A toy drone's battery is changed after every four-minute flight, by hand, through a door in the belly. In mm: x from the centreline, y from mid-length, z from the ground.

- Opening 28 x 46, centred. The belly's outside is at z 0.4 and its wall is 1.1; its long edges curve up at radius 9.7 about x ±10.3, z 10.1. The door must finish flush. Inside the body, two ribs at x ±13 to ±14, y 21, stop it there at the +y end; at the −y end, ribs stop it 0.6 further in, so that a latch can click.
- At the +y edge the body has two slots, 3.6 wide, at x ±8.5, reaching y 24.8 above the wall. At the −y edge it has one slot, 7.2 wide, to y −26.6, with the wall's edge as a ledge and headroom to z 11. A half-round notch of radius 2 in the middle of that edge lets a fingernail reach the latch and push it free.
- Above lies the cell: 25 wide, y −21.6 to 11.4, underside z 3.5, 14 g, warm, on a foam pad 16 x 14 x 3.
- In a bad landing the cell presses with about 0.6 N.
- No tools, no loose parts. 60,000 a year.

The door opens after every flight, so the latch has to bend many times without a separate spring. I mould it in ABS in one piece, 27.8 x 45.8 mm and 1.1 mm thick, to match the belly's curve.

Two hooks, 3 mm wide, go over the edge of the belly wall at one end. At the other, a U-shaped strip 1.1 mm thick rises to z 8.5 and comes down again to a barb that catches about 0.8 mm. Folding the spring upward gives it two legs of about 6 mm in a short space, and the strain at full release is then about 1 %. A straight tab of one such leg would be strained much harder.

Three low ridges give the thumb a grip. Slots 1.4 mm wide beside and behind the foam let the cell breathe. Two rails beside the foam end 0.6 mm under the cell, so a crash cannot squash the foam flat.

The part in CadQuery (millimetres):

```python
"""Battery door."""

from math import radians, tan
import cadquery as cq

WALL = 1.1
DRAFT = 0.6
LEAN = tan(radians(DRAFT))
SIDES = (1, -1)
HALF_L, BODY_X = 65, 20
BELLY_Z, BELLY_R, SEAM_Z = 0.4, 9.7, 14.3
FLOOR_Z = BELLY_Z + WALL
CELL_L = 33
CELL_T = 8
CELL_Y = -21.6
CELL_GAP = 2
CELL_DROP = 0.6
CELL_Z, CELL_END = FLOOR_Z + CELL_GAP, CELL_Y + CELL_L
BAY_X = 14
BAY_Y = 23
BAY_Z = CELL_Z + CELL_T
DOOR_GAP = 0.1
HOOK_X = 8.5
HOOK_W = 3
HOOK_L = 1.5
CATCH_PLAY = 0.15
LATCH_W = 6.6
LATCH_T = 1.1
LATCH_TOP = 8.5
LATCH_Y = -26.6
LATCH_BARB = 0.8
LOUVRE_W, LOUVRE_L, LOUVRE_X, LOUVRE_PITCH = 1.4, 8, 10.5, 10
PAD_W = 16


def rib(x0, x1, y0, y1, root, tip):
    """A rectangular rib, pad or pocket with draft."""
    return (
        cq.Workplane("XY", origin=((x0 + x1) / 2, (y0 + y1) / 2, root))
        .rect(abs(x1 - x0), abs(y1 - y0))
        .extrude(tip - root, taper=DRAFT)
    )


def lower_hull(inset):
    """The belly, whose long edges are rounded."""
    side, floor = BODY_X - inset, BELLY_Z + inset
    lean = (SEAM_Z - floor) * LEAN
    return (
        cq.Workplane("XZ")
        .polyline([(side - lean, floor), (side, SEAM_Z), (-side, SEAM_Z), (lean - side, floor)])
        .close()
        .extrude(HALF_L, both=True)
        .edges("|Y").edges("<Z")
        .fillet(BELLY_R - inset)
    )


def latch_section():
    """The door's U spring: up from the door, over, and down to a barb with a lead-in."""
    root, tip, ledge = -BAY_Y + 0.6, LATCH_Y + 0.2, FLOOR_Z + CATCH_PLAY
    outer = [(root, BELLY_Z), (root - 0.1, LATCH_TOP), (tip + 0.7, LATCH_TOP), (tip + 0.2, ledge + 2.9),
             (LATCH_Y - LATCH_BARB, ledge + 0.6), (LATCH_Y - LATCH_BARB, ledge), (tip, ledge), (tip, BELLY_Z)]
    inner = [(tip + LATCH_T, BELLY_Z), (tip + LATCH_T + 0.6, LATCH_TOP - LATCH_T), (root - LATCH_T - 0.1, LATCH_TOP - LATCH_T), (root - LATCH_T, BELLY_Z)]
    return outer + inner


def make_battery_door():
    end = BAY_Y - DOOR_GAP
    latch = (
        cq.Workplane("YZ")
        .polyline(latch_section())
        .close()
        .extrude(LATCH_W, both=True)
        .intersect(rib(-LATCH_W / 2, LATCH_W / 2, LATCH_Y - 2, 0, BELLY_Z, LATCH_TOP))
    )
    door = (
        lower_hull(0)
        .cut(lower_hull(WALL))
        .intersect(cq.Workplane("XY").box(2 * (BAY_X - DOOR_GAP), 2 * end, BAY_Z, centered=(True, True, False)))
        .union(latch)
    )
    hook = [(end - 1.3, FLOOR_Z), (end, FLOOR_Z), (end, FLOOR_Z + CATCH_PLAY), (BAY_Y + HOOK_L - 0.3, FLOOR_Z + CATCH_PLAY), (BAY_Y + HOOK_L, FLOOR_Z + 0.4),
            (BAY_Y + HOOK_L, FLOOR_Z + 1.4), (end - 1.3, FLOOR_Z + 1.4)]
    for s in SIDES:
        door = door.union(
            cq.Workplane("YZ", origin=(s * HOOK_X, 0, 0)).polyline(hook).close().extrude(HOOK_W / 2, both=True)
        )
        door = door.union(
            rib(s * (PAD_W / 2 + 0.1), s * (PAD_W / 2 + 1.25), CELL_Y + 2, CELL_END - 1, FLOOR_Z - 0.2, CELL_Z - CELL_DROP)
        )  # stops the cell after a drop of 0.6 in a crash

    # thumb grip
    grip = cq.Workplane("XY", origin=(0, -17, BELLY_Z)).rarray(1, 2.4, 1, 3).slot2D(9, 1.2).extrude(-0.2)

    # air for the cell, beside and behind its foam
    beside = (
        cq.Workplane("XY", origin=(0, CELL_Y + CELL_L / 2, 0))
        .rarray(2 * LOUVRE_X, LOUVRE_PITCH, 2, 3)
        .slot2D(LOUVRE_L, LOUVRE_W, 90)
        .extrude(CELL_Z)
    )
    behind = (
        cq.Workplane("XY", origin=(0, CELL_END - 4, 0))
        .rarray(1, 3, 1, 3)
        .slot2D(LOUVRE_L + 4, LOUVRE_W)
        .extrude(CELL_Z)
    )
    return door.union(grip).cut(beside).cut(behind)


result = make_battery_door()
```
